This plate ties a cylinder's rod to the slide's moving table. Datum: x forward from the table's front end, y from its centreline, z up from the machine's mounting face. Sizes in mm.

The table's end covers y ±24.25, z 22.5 to 32. It offers M4 threads, 8 deep, at y 0 and ±12, and 3 mm dowels, 10 long and half sunk, at y ±20, all at z 26.2. The rod's axis is y −35.5, z 10.5. On its tip sits a spool: 10 across from x 0 to 2.5, 7 across to 7.5, 10 across to 11. It needs 0.3 of radial float and 0.2 of end play, and pushes with 124 N.

Tooling bolts to the front with M5 at y ±17.5, z 8.5 and 18.5. Keep clear of a stop screw and nut at y −33, z 26.75, 9.3 across corners. Fixed metal lies 1 mm behind. Indoor use; 1,500 a year.

Rod and table lie diagonally apart, with the stop screw in the corner between them. The plate is therefore an L: a panel in front of the table's end and a low arm out to the rod, 14 high, which passes under the nut.

At this number I mill it from 70 x 30 bar of 6061-T6 in two set-ups, then anodise it. It is 11.5 thick, so the 11 mm spool stays inside the front face.

The spool sits in a stepped slot, 10.6, 7.6 and 10.6 wide, which gives the 0.3 mm of float. The web between the flanges is 4.8 thick in the 5 mm neck: 0.2 mm of play. The slot opens downward, so the spool drops in sideways and the rod then keeps it there. A 45 degree lead-in widens its mouth.

M4 heads sink into 4.5 mm counterbores, clear of the tooling. The front threads are blind, 8 deep, so no tooling screw can reach the fixed metal behind.

The model, in FreeCAD:

```python
"""End plate. x and y are the brief's; z runs from the plate's lower edge, 3.5 above the mounting face.

HEIGHT, DECK, BORE_Z and PLATE_SCREW_Z are still heights above the mounting face; PLATE_Z, the 3.5, is taken off where they are used.
"""

import FreeCAD as App
import Part
from FreeCAD import Vector

HEIGHT = 32
WIDTH = 48.5  # table, and the plate's panel without the arm
STEP = 1  # the plate's top lies this far under the table's top
LEAD = 0.3  # lead-in chamfer
BREAK = 0.2  # small chamfer on the mouths of threads
SIDE = WIDTH / 2
DECK = HEIGHT - STEP
M3, M4, M5 = 3, 4, 5
PITCH = {M3: 0.5, M4: 0.7, M5: 0.8}
CLEAR = {M3: 3.4, M4: 4.5, M5: 5.5}
SINK = {M3: 6.5, M4: 8, M5: 9.5}
WORK_ROWS = 35
BORE_Y, BORE_Z = -35.5, 10.5
PLATE_T, PLATE_R = 11.5, 2.5
ARM_Y, ARM_H = -43.5, 14
PLATE_Z = BORE_Z - ARM_H / 2
PLATE_SCREW_YS, PLATE_SCREW_Z = (-12, 0, 12), 26.2
PLATE_SINK = 4.5
PLATE_SINK_D = SINK[M4]
DOWEL_YS = (-20, 20)
DOWEL_HOLE, DOWEL_ROOM = 3.03, 5.25  # slip fits, shut in between table and plate
FRONT_HOLES = [(s * WORK_ROWS / 2, z) for s in (-1, 1) for z in (5, 15)]
FRONT_THREAD, FRONT_DRILLED = 8, 9.3  # blind, so that no screw reaches the fixed metal behind
BUSH_D, BUSH_NECK_D = 10, 7
BUSH_BACK = 2.5
BUSH_NECK = 5
FLOAT, END_PLAY, SLOT_LEAD = 0.3, 0.2, 0.5


def core(d):
    """Tap drill of a coarse thread."""
    return d - PITCH[d]


def plate_outline():
    """Corners (y, z) of the end plate; the fifth is the inside corner."""
    return [(ARM_Y, 0), (SIDE, 0), (SIDE, DECK - PLATE_Z), (-SIDE, DECK - PLATE_Z), (-SIDE, ARM_H), (ARM_Y, ARM_H)]


web0, web1 = BUSH_BACK + END_PLAY / 2, BUSH_BACK + BUSH_NECK - END_PLAY / 2
backward, forward = Vector(-1, 0, 0), Vector(1, 0, 0)

corners = [Vector(0, y, z) for y, z in plate_outline()]
outline = Part.makePolygon(corners + corners[:1])
plate = Part.Face(outline).extrude(Vector(PLATE_T, 0, 0))
inside = Vector(PLATE_T / 2, -SIDE, ARM_H)
plate = plate.makeFillet(PLATE_R, [e for e in plate.Edges if e.CenterOfMass.distanceToPoint(inside) < 1e-4])

# Stepped slot, open below, for the spool on the rod's tip (BUSH)
for d, x0, x1 in ((BUSH_D, 0, web0), (BUSH_NECK_D, web0, web1), (BUSH_D, web1, PLATE_T)):
    r = d / 2 + FLOAT
    top = Part.Arc(
        Vector(x0, BORE_Y - r, ARM_H / 2),
        Vector(x0, BORE_Y, ARM_H / 2 + r),
        Vector(x0, BORE_Y + r, ARM_H / 2),
    ).toShape()
    sides = Part.makePolygon([
        Vector(x0, BORE_Y + r, ARM_H / 2),
        Vector(x0, BORE_Y + r, SLOT_LEAD),
        Vector(x0, BORE_Y + r + SLOT_LEAD, 0),
        Vector(x0, BORE_Y - r - SLOT_LEAD, 0),
        Vector(x0, BORE_Y - r, SLOT_LEAD),
        Vector(x0, BORE_Y - r, ARM_H / 2),
    ])
    slot = Part.Face(Part.Wire([top] + sides.Edges))
    plate = plate.cut(slot.extrude(Vector(x1 - x0, 0, 0)))

holes = []
for y in PLATE_SCREW_YS:
    p = Vector(PLATE_T, y, PLATE_SCREW_Z - PLATE_Z)
    holes.append(Part.makeCylinder(CLEAR[M4] / 2, PLATE_T, p, backward))
    holes.append(Part.makeCylinder(PLATE_SINK_D / 2, PLATE_SINK, p, backward))
for y, z in FRONT_HOLES:
    p = Vector(PLATE_T, y, z)
    holes.append(Part.makeCylinder(core(M5) / 2, FRONT_DRILLED, p, backward))
    holes.append(Part.makeCylinder(M5 / 2, FRONT_THREAD, p, backward))
    holes.append(Part.makeCone(M5 / 2 + BREAK, M5 / 2, BREAK, p, backward))
for y in DOWEL_YS:
    p = Vector(0, y, PLATE_SCREW_Z - PLATE_Z)
    holes.append(Part.makeCylinder(DOWEL_HOLE / 2, DOWEL_ROOM, p, forward))
    holes.append(Part.makeCone(DOWEL_HOLE / 2 + LEAD, DOWEL_HOLE / 2, LEAD, p, forward))
for hole in holes:
    plate = plate.cut(hole)

result = plate.removeSplitter()
Part.show(result)
```
